Between the fixed steel head of a 345 bar valve and the hard disc it carries, a static seal must keep fourteen liquid passages apart. The passages are 0.6 mm wide, on an 8 mm circle, at 36 to 144° and 216 to 324° in 18° steps. The disc presses with 2,850 N through a raised ring of 3.8 mm inside and 9.8 mm outside diameter; the middle is vented. Two pins cross the joint at 7.4 mm radius: 2.5 mm thick at 10° and 3 mm at 180°. The joint lies in a bore of 21.06 mm, with room for at most 0.6 mm between the faces. The liquids are water, methanol and acetonitrile, and 500 seals are needed a year, plus spares.

Two lapped steel faces won't seal fourteen holes on their own, so a softer layer has to yield between them. PET sheet, 0.5 mm thick, is milled to a disc and drilled.

The raised ring has 64 mm², so the gasket bears 2,850 / 64 = 44.5 MPa, more than the 34.5 in the liquid. Neighbouring holes keep 0.65 mm of plastic between them, and the outer edge of the pressed ring lies 0.6 mm beyond the holes. The 3.8 mm centre hole leaves the vented middle open.

Only the ring is squeezed, but the disc runs on to 20 mm diameter to reach the pins. They keep the small holes in line. They stand 170° apart, not 180°, so the gasket can't go in half a turn round, and because they differ in thickness it can't go in back to front. About 0.5 mm of play to the bore leaves the locating to the pins.

PET may creep under this load or suffer in some solvents. It must be proved in a pressure test and changed with the other seals.

CAD program (build123d, mm):

```python
"""Face gasket."""

import math
from build123d import *

UP = (Align.CENTER, Align.CENTER, Align.MIN)
POSITIONS = 6
STEP = 18
COMMON = 36  # angle of the first passage; six more follow it at each STEP, and another seven lie opposite
PORTS = [half + COMMON + STEP * k for half in (0, 180) for k in range(POSITIONS + 1)]
PORT_R = 4
PASSAGE_D = 0.6
GASKET_T = 0.5
FACE_D = 21
LAND_BORE = 3.8
SEAL_PIN_D = 2.5
FACE_PINS = ((10, SEAL_PIN_D), (180, 3))
FACE_PIN_R = 7.4


def polar(r, angle):
    return r * math.cos(math.radians(angle)), r * math.sin(math.radians(angle))


def around(r, angles, z=0):
    return [(*polar(r, a), z) for a in angles]


def face_holes():
    with BuildSketch() as sketch:
        Circle(LAND_BORE / 2)
        with Locations(*around(PORT_R, PORTS)):
            Circle(PASSAGE_D / 2)
        for angle, d in FACE_PINS:
            with Locations(polar(FACE_PIN_R, angle)):
                Circle(d / 2 + 0.01)
    return sketch.sketch


with BuildPart() as part:
    Cylinder(FACE_D / 2 - 0.5, GASKET_T, align=UP)
    extrude(face_holes(), GASKET_T, mode=Mode.SUBTRACT)

result = part.part
```
